The driven link of a small robot joint bolts to this part, on a 33.5 mm pilot with six M3 screws on a 25.5 circle. Behind that output face, in mm, a lip seal runs on 33.5 from 3 to 6.5, crossed rollers 3 across run on a 35 circle at 12.9, and a fixed ring closes the space at 16; a thin gear cup, 19.7 across, seats its 12.3 boss at 8.1 and is joined by three 2 mm dowels at radius 4.5, which sit 1.7 deep in this part, and a central M5 screw with an 8.5 x 4.4 head and a 5.49 shank. It transmits 4.8 N m with 200 N of thrust and 15 N m of tilt, must be held still while the centre screw is tightened, and is made 800 times a year.

The rollers need a hard track and the dowels strong steel to bear on, so one piece of 100Cr6 serves as flange and inner bearing ring. It is turned and drilled soft, induction-hardened at the raceway and on the seal's track, where the lip would wear a groove in soft steel, then ground and blackened.

Each dowel carries 4,800 / (3 × 4.5) = 356 N. Between the chamfers of pin and hole it bears on about 1.3 mm, at 356 / (2 × 1.3) = 137 MPa. The holes are 2.2 deep in a 2.8 mm web, whose other side seats the screw head below the output face.

A 22 mm room clears the flexing cup by about 1.1 mm a side. The length is 15.6, which leaves 0.4 to the fixed ring. The seal's track stays at 33.5, and a short taper leads up to the 34.4 land beside the rollers. Two 4.2 mm holes between the M3 threads take a holding spanner.

CAD program (FreeCAD, mm):

```python
"""Output flange."""

from math import cos, radians, sin, sqrt, tan

import FreeCAD as App
import Part
from FreeCAD import Vector

LEAD_IN, EDGE = 0.3, 0.2
ROOT_R = 0.5  # inside corners of hardened pieces
M3, M3_CORE, M3_PITCH = 3, 2.5, 0.5
DOWEL_D = 2
POINT = tan(radians(31))  # slope of a 118 degree drill point
ROLLER_PCD, ROLLER_AT = 35, 12.9
ROLLER_D = 3
RACE_DEPTH = ROLLER_D / sqrt(2)
RACE_GAP, RACE_RELIEF_W, RACE_RELIEF = 0.6, 0.6, 0.15
OUTPUT_D, OUTPUT_L, OUTPUT_CHAMFER = 33.5, 15.6, 0.5
OUTPUT_PCD, OUTPUT_THREADS, OUTPUT_THREAD_L, OUTPUT_SINK = 25.5, 6, 5, 3.7
SPANNER_D, SPANNER_L, SPANNER_BORE_D, SPANNER_BORE_L = 4.2, 5, 5.5, 0.7
RECESS_D, RECESS_L = 13, 0.7
SEAL_TRACK_L, LAND_FROM = 7, 8
CUP_ROOM_D, BOSS_AT = 22, 8.1
CUP_DOWELS = 3
CUP_DOWEL_R = 4.5
CUP_DOWEL_HOLE = 2.2
HEAD_D = 8.5
HEAD_L = 4.4
HEAD_AT = 0.9
HEAD_PLAY = 0.1
SHANK_D = 5.5  # fitted shank, which centres screw and cup in the flange


def polar(r, angles):
    return [(r * cos(radians(a)), r * sin(radians(a))) for a in angles]


def spaced(count, first=0):
    return [first + 360 * k / count for k in range(count)]


CUP_DOWEL_PLACES = polar(CUP_DOWEL_R, spaced(CUP_DOWELS))


def section(points):
    """Half section of a turned shape, from (diameter, z) corners."""
    corners = [Vector(d / 2, 0, z) for d, z in points]
    return Part.Face(Part.makePolygon(corners + corners[:1]))


def revolved(face):
    return Part.makeSolid(face.revolve(Vector(0, 0, 0), Vector(0, 0, 1), 360))


def drilled(d, depth, core=None, core_depth=None, sink=None):
    """A blind hole that goes down from z = 0: d to depth, then the drill's core and point, with a countersunk mouth."""
    core, core_depth, sink = core or d, core_depth or depth, sink or d + 2 * EDGE
    step = [(d, -depth), (core, -depth)] if core < d else []
    return revolved(section([(0, 0), (sink, 0), (d, (d - sink) / 2), *step, (core, -core_depth), (0, -core_depth - core / 2 * POINT)]))


def tapped(d, core, pitch, depth, sink=None):
    return drilled(d, depth, core, depth + 2 * pitch, sink)


def countersunk(d, depth):
    """A flat hole that goes down from z = 0, with a full 90 degree countersink cone."""
    down, sink_r = Vector(0, 0, -1), d / 2 + EDGE
    hole = Part.makeCylinder(d / 2, depth, Vector(0, 0, 0), down)
    return hole.fuse(Part.makeCone(sink_r, 0, sink_r, Vector(0, 0, 0), down))


def front(hole, z, places):
    """Copies of a hole that enter from the front."""
    turned = hole.rotated(Vector(0, 0, 0), Vector(1, 0, 0), 180)
    return [turned.translated(Vector(x, y, z)) for x, y in places]


def rear(hole, z, places):
    return [hole.translated(Vector(x, y, z)) for x, y in places]


def rims(shape, *places):
    """The round edges about the axis at these (diameter, z)."""
    return [e for e in shape.Edges if isinstance(e.Curve, Part.Circle)
            and any(abs(2 * e.Curve.Radius - d) + abs(e.Curve.Center.z - z) < 0.01 for d, z in places)]


def raceway(side, z):
    """V groove of the inner (side -1) or outer (side 1) ring, front to rear, with a relief at its root."""
    land, flank = ROLLER_PCD + side * RACE_GAP, RACE_DEPTH - RACE_GAP / 2
    foot, root, half = ROLLER_PCD + side * (2 * RACE_DEPTH - RACE_RELIEF_W), ROLLER_PCD + side * 2 * (RACE_DEPTH + RACE_RELIEF), RACE_RELIEF_W / 2
    return [(land, z - flank), (foot, z - half), (root, z - half), (root, z + half), (foot, z + half), (land, z + flank)]


land, head, seat = ROLLER_PCD - RACE_GAP, HEAD_D + HEAD_PLAY, HEAD_AT + HEAD_L
flange = revolved(section([
    (RECESS_D + 2 * OUTPUT_CHAMFER, 0), (OUTPUT_D - 2 * OUTPUT_CHAMFER, 0), (OUTPUT_D, OUTPUT_CHAMFER), (OUTPUT_D, SEAL_TRACK_L), (land, LAND_FROM),
    *raceway(-1, ROLLER_AT), (land, OUTPUT_L - LEAD_IN), (land - 2 * LEAD_IN, OUTPUT_L), (CUP_ROOM_D + 2 * LEAD_IN, OUTPUT_L),
    (CUP_ROOM_D, OUTPUT_L - LEAD_IN), (CUP_ROOM_D, BOSS_AT), (SHANK_D, BOSS_AT), (SHANK_D, seat + EDGE), (SHANK_D + 2 * EDGE, seat),
    (head, seat), (head, RECESS_L + LEAD_IN), (head + 2 * LEAD_IN, RECESS_L), (RECESS_D, RECESS_L), (RECESS_D, OUTPUT_CHAMFER)]))
flange = flange.makeFillet(ROOT_R, rims(flange, (CUP_ROOM_D, BOSS_AT), (head, seat)))

threads = tapped(M3, M3_CORE, M3_PITCH, OUTPUT_THREAD_L, OUTPUT_SINK)
flange = flange.cut(front(threads, 0, polar(OUTPUT_PCD / 2, spaced(OUTPUT_THREADS))))

spanner_places = polar(OUTPUT_PCD / 2, spaced(2, 90))
flange = flange.cut(front(drilled(SPANNER_D, SPANNER_L), 0, spanner_places))
flange = flange.cut(front(countersunk(SPANNER_BORE_D, SPANNER_BORE_L), 0, spanner_places))

# Fitted dowels take the torque from the flexspline
flange = flange.cut(rear(countersunk(DOWEL_D, CUP_DOWEL_HOLE), BOSS_AT, CUP_DOWEL_PLACES))

result = flange.removeSplitter()
Part.show(result)
```
